- The stationary half of a split, head-shaped hat form. Its moving mate closes to 1 mm from it, and their surfaces must match.
- Datum: flat face X = 0, body towards +X; Z = 0 on a 20 mm baseboard.
- Hat: the closed pair must enter a 520 mm band lying 130 mm below the top. The band pulls 500 N towards -X. Height limit Z 350.
- Screw axis at Z 122, thrusting 500 N towards +X through an iron bush: oblong flange 70 high, 34 wide, X 3 to 8; barrel 24.8 across, to X 47. Beyond it a 24 mm collar reaches X 53.4, a 22 mm cross pin turns at X 55.4, and the shaft ends at X 65, where it mustn't catch the hat. In front of the bush a 30 mm washer fills X 0 to 3; the mate's nut, with a flange like the bush's, closes against it.
- Rail underneath, right through: flange 32 x 5, web 5 wide to Z 39.
- A 16 mm dowel at Z 54, with a 10 mm pad below it down to Z 39, enters to X 64.
- Steam; 300 a year, by woodturners.

Matching surfaces settle the process: two cherry staves, grain upright, are glued with paper between, turned as one and parted. Milling and varnish follow.

The crown's radius is 79 mm at the rim, with a 3 degree taper, so the closed pair measures about 487 mm at the band. Below it the neck shrinks to 52 mm. The cross pin turns in the mouth of the 25 mm hole there, and the shaft's end stays under the crown's overhang.

An 8 mm deep mortise takes the bush flange, which spreads the thrust at about 0.3 MPa. It is 1 mm larger all round for the cast rim.

The hat acts about 60 mm above the screw: 30 N m. Two M8 bolts 56 mm behind the flat face hold that with 268 N each. Threads in end grain would be weak, so the bolts enter cross dowels, in 12 mm holes bored from the flat face. Two wood screws near that face locate the foot.

The dowel's pocket is 20 x 30 mm and 66 mm deep, with 2 mm to spare round the dowel and at its tip.

The model, in CadQuery:

```python
"""Fixed half."""

import math

import cadquery as cq

BLOCK_SCREW = (5, 60)
FLANGE_SCREW = (4, 25)
PILOT, PILOT_EXTRA = 0.7, 1  # pilot holes: share of the diameter, depth past the tip
BOARD_T = 20
BLOCK_H = 310
FOOT_R, FOOT_H = 81, 44
PLINTH_R, BAND_H = 78, 4.5
BELL_LOW, BELL_HIGH, BELL_H = (71, 66), (69.5, 88), 100
BAND_R = 61
NECK_R, NECK_H, NECK_COVE = 52, 121, 15
RIM_R, RIM_H, RIM_EDGE = 79, 145, 1.5
CROWN_TAPER, SHOULDER_R, DOME_R = 3, 50, 90  # the taper in degrees
AXIS_H = 122
BLOCK_SCREW_X, BLOCK_SCREW_Y = 20, 55
BOLT_HOLE = 9
BOLT_X = 56
BOLT_Y = 28
CROSS_D, CROSS_L, CROSS_H = 12, 20, 22
RAIL_W = 32
RAIL_T = 5
RAIL_ROOT = 4
RAIL_PLAY, REBATE_PLAY, GROOVE_H = 0.5, 1, 42
GUIDE_REACH = 65
POCKET_W, POCKET_L, POCKET_H = 20, 30, 49  # room for the guide dowel and its pad
BUSH_D = 25
NUT_PROUD = 1  # of the split face, so that closing ends on the washer and not on the wood
FLANGE_L, FLANGE_W, FLANGE_T, FLANGE_HOLE_R = 70, 34, 5, 28  # of nut and bush
MORTISE_PLAY = 1  # round the flanges' cast rims
WASHER_T = 3
BLOCK_HOLES = [(BLOCK_SCREW_X, side * BLOCK_SCREW_Y) for side in (-1, 1)]
BOLT_HOLES = [(BOLT_X, side * BOLT_Y) for side in (-1, 1)]
CROSS_HOLES = [(side * BOLT_Y, CROSS_H) for side in (-1, 1)]
FLANGE_HOLES = [(0, side * FLANGE_HOLE_R) for side in (-1, 1)]
SPLIT_FACE = cq.Plane.named("YZ", (0, 0, AXIS_H))  # on the screw's axis, looking into the wood


def arc_middle(start, tangent, end):
    """The middle of the arc that leaves start along tangent and arrives at end."""
    arc = cq.Edge.makeTangentArc(cq.Vector(*start), cq.Vector(*tangent), cq.Vector(*end))
    middle = arc.positionAt(0.5)
    return middle.x, middle.y


def block_outline():
    """Radius against height: foot, plinth, bell, band, neck and crown."""
    plinth = (PLINTH_R, FOOT_H + BAND_H)
    band = (BAND_R, BELL_H + BAND_H)
    bell_down = (BELL_LOW[0] - BELL_HIGH[0], BELL_LOW[1] - BELL_HIGH[1])

    # the crown's side leans in by the taper; its fillets touch the side and the rim or the dome
    taper = math.radians(CROWN_TAPER)
    out = cq.Vector(math.cos(taper), math.sin(taper))
    up = cq.Vector(-math.sin(taper), math.cos(taper))
    rim = cq.Vector(RIM_R, RIM_H)
    edge = rim + cq.Vector(-RIM_EDGE * (1 + math.sin(taper)) / math.cos(taper), RIM_EDGE)
    dome = cq.Vector(0, BLOCK_H - DOME_R)
    reach = (rim - dome).dot(out) - SHOULDER_R
    shoulder = dome + out * reach + up * math.sqrt((DOME_R - SHOULDER_R) ** 2 - reach**2)
    side_top = shoulder + out * SHOULDER_R
    dome_end = dome + (shoulder - dome).normalized() * DOME_R

    return (
        cq.Workplane("YZ")
        .moveTo(0, 0)
        .lineTo(FOOT_R, 0)
        .lineTo(FOOT_R, FOOT_H)
        .lineTo(PLINTH_R, FOOT_H)
        .lineTo(*plinth)
        .threePointArc(arc_middle(BELL_LOW, bell_down, plinth), BELL_LOW)
        .lineTo(*BELL_HIGH)
        .tangentArcPoint((BAND_R, BELL_H), relative=False)
        .lineTo(*band)
        .threePointArc(arc_middle((NECK_R, NECK_H), (0, -1), band), (NECK_R, NECK_H))
        .lineTo(NECK_R, RIM_H - NECK_COVE)
        .tangentArcPoint((NECK_R + NECK_COVE, RIM_H), relative=False)
        .lineTo(edge.x, RIM_H)
        .tangentArcPoint(edge + out * RIM_EDGE, relative=False)
        .lineTo(side_top.x, side_top.y)
        .tangentArcPoint(dome_end, relative=False)
        .tangentArcPoint((0, BLOCK_H), relative=False)
        .close()
    )


def tee(width, height, web, flange, root):
    """An inverted T with root fillets."""
    return (
        cq.Workplane("YZ")
        .moveTo(-width / 2, 0)
        .lineTo(width / 2, 0)
        .lineTo(width / 2, flange)
        .lineTo(web / 2 + root, flange)
        .tangentArcPoint((web / 2, flange + root), relative=False)
        .lineTo(web / 2, height)
        .lineTo(-web / 2, height)
        .lineTo(-web / 2, flange + root)
        .tangentArcPoint((-web / 2 - root, flange), relative=False)
        .lineTo(-width / 2, flange)
        .close()
    )


def half_block(bore, flange_sunk):
    """What both halves share: the turned outline, the groove for the rail, the bore, and a mortise for a flange."""
    groove = tee(
        RAIL_W + 2 * REBATE_PLAY, GROOVE_H, RAIL_T + 2 * RAIL_PLAY, RAIL_T + REBATE_PLAY, RAIL_ROOT
    ).extrude(FOOT_R)
    mortise = (
        cq.Workplane(SPLIT_FACE)
        .slot2D(FLANGE_L + 2 * MORTISE_PLAY, FLANGE_W + 2 * MORTISE_PLAY, 90)
        .extrude(flange_sunk + FLANGE_T)
    )
    pilots = (
        cq.Workplane(SPLIT_FACE)
        .pushPoints(FLANGE_HOLES)
        .circle(PILOT * FLANGE_SCREW[0] / 2)
        .extrude(flange_sunk + FLANGE_SCREW[1] + PILOT_EXTRA)
    )
    return (
        block_outline()
        .revolve(180, (0, 0), (0, -1))
        .cut(groove)
        .cut(cq.Workplane(SPLIT_FACE).circle(bore / 2).extrude(FOOT_R))
        .cut(mortise)
        .cut(pilots)
    )


pocket = (
    cq.Workplane("YZ")
    .center(0, POCKET_H)
    .slot2D(POCKET_L, POCKET_W, 90)
    .extrude(GUIDE_REACH + NUT_PROUD)
)
cross_holes = (
    cq.Workplane("YZ")
    .pushPoints(CROSS_HOLES)
    .circle(CROSS_D / 2)
    .extrude(BOLT_X + CROSS_L / 2)
)
bolt_holes = (
    cq.Workplane("XY")
    .pushPoints(BOLT_HOLES)
    .circle(BOLT_HOLE / 2)
    .extrude(CROSS_H + CROSS_D)
)
block_holes = (
    cq.Workplane("XY")
    .pushPoints(BLOCK_HOLES)
    .circle(PILOT * BLOCK_SCREW[0] / 2)
    .extrude(BLOCK_SCREW[1] - BOARD_T + PILOT_EXTRA)
)

result = (
    half_block(BUSH_D, WASHER_T)
    .cut(pocket)
    .cut(cross_holes)
    .cut(bolt_holes)
    .cut(block_holes)
)
```
